When someone puts on a prosthetic leg, an 8 mm pin under the liner has to find its way into a lock that they can't see. This part leads it there. Heights are from the lock housing's upper end. The liner comes to rest 15 mm above; the pin's flange, 18 mm across, hangs 3 mm below that. Around the part is a bore of 34.5 mm in the socket. The housing screws in there with M36 × 1.5 and is set up to half a turn either way to suit the wearer, which shifts the liner's rest by up to 0.75 mm. For cleaning, the housing is unscrewed from the socket first. The housing has an M24 × 1 thread 10 mm deep, then a 23 mm bore. A sliding latch, 16 mm wide, has its top 13 mm down, and the part must keep it from lifting when the pin pulls with 200 N, yet let it slide. It has to come out for cleaning the latch. 200 a year, in sweat and dust.

The part does two jobs on one axis: a dish above and a roof for the latch below. The dish is as wide as the bore allows, 32 mm in a 34 mm body, and narrows over 9 mm to a bore of 8.4 mm that guides the pin. It ends 1 mm below the resting liner, or 0.25 mm with the housing turned highest, and the pin's flange sinks into it without touching.

The body seats on the housing's end, with 8 mm of M24 × 1 thread below. From there a 22 mm nose reaches down to 0.1 mm above the latch. Because a shoulder sets the depth, that gap doesn't depend on how hard the part is tightened. Shoulder, thread and roof are turned in one chucking, but the gap also depends on the latch, 17 mm high, and its slot, 30 mm deep from the housing's end. Those two and the nose's 12.9 mm below the shoulder each need ±0.03 mm, which keeps the gap between 0.01 and 0.19 mm.

Two flats, 30 mm apart and below the dish's rim, take a thin spanner; they are 9 mm high. I use 7075-T6: light, and hard enough for a pin that scrapes past daily. Bare, it would pit in sweat and its thread could seize, so it's anodised, 10 µm thick, and sealed. Half of the layer grows outward, which adds 0.02 mm to the thread's pitch diameter; the thread is cut to 6g first, which leaves 0.026 mm for it. Shoulder and roof both face down and grow alike, so the nose keeps its 12.9 mm.

The part in build123d (millimetres):

```python
"""Pin funnel. The lock housing's upper end lies at z = 67; z points up, toward the liner."""

import math
from build123d import *

M24_FINE = (24, 1)
BREAK = 0.3
LOCK_TOP = 67
LATCH_FLOOR = 37
LATCH_H = 17
LATCH_PLAY = 0.1
FUNNEL_D, FUNNEL_TOP, FUNNEL_MOUTH, FUNNEL_H, FUNNEL_BORE, FUNNEL_AF, FUNNEL_STUD_L, ROOF_D = 34, 81, 32, 9, 8.4, 30, 8, 22
ON_BASE = (Align.CENTER, Align.CENTER, Align.MIN)


def half_section(*points):
    """Half section of a turned piece through (radius, z); a third number is the radius of an arc that ends there."""
    with BuildSketch(Plane.XZ) as section:
        with BuildLine():
            for start, end in zip(points, points[1:] + points[:1]):
                if len(end) == 3:
                    RadiusArc(start[:2], end[:2], end[2])
                else:
                    Line(start[:2], end)
        make_face()
    return section.sketch


def stud(thread, shoulder, tip, pitches=2):
    """Outline of a threaded end from its shoulder to its tip: a relief of so many pitches, thread and chamfer."""
    r, pitch, way = thread[0] / 2, thread[1], math.copysign(1, tip - shoulder)
    depth, relief = 0.7 * pitch, shoulder + way * pitches * pitch
    return [(r - depth, shoulder), (r - depth, relief), (r, relief), (r, tip - way * depth), (r - depth, tip)]


ROOF_Z = LATCH_FLOOR + LATCH_H + LATCH_PLAY

# It leads the liner's pin in. It seats on the housing's end, so that its tip is a roof 0.1 over the latch however the lock is turned
# Anodised 10 µm thick and sealed; the thread is cut to 6g before that, which leaves room for the layer
r, bore, roof, end = FUNNEL_D / 2, FUNNEL_BORE / 2, ROOF_D / 2, LOCK_TOP - FUNNEL_STUD_L
with BuildPart() as funnel:
    revolve(half_section((bore, FUNNEL_TOP - FUNNEL_H), (FUNNEL_MOUTH / 2, FUNNEL_TOP), (r - BREAK, FUNNEL_TOP), (r, FUNNEL_TOP - BREAK), (r, LOCK_TOP),
                         *stud(M24_FINE, LOCK_TOP, end), (roof, end), (roof, ROOF_Z + BREAK), (roof - BREAK, ROOF_Z), (bore, ROOF_Z)), Axis.Z)
    with Locations(*[(0, side * (FUNNEL_AF + FUNNEL_D) / 2, LOCK_TOP) for side in (1, -1)]):  # spanner flats
        Box(FUNNEL_D, FUNNEL_D, FUNNEL_H, align=ON_BASE, mode=Mode.SUBTRACT)

result = funnel.part
```
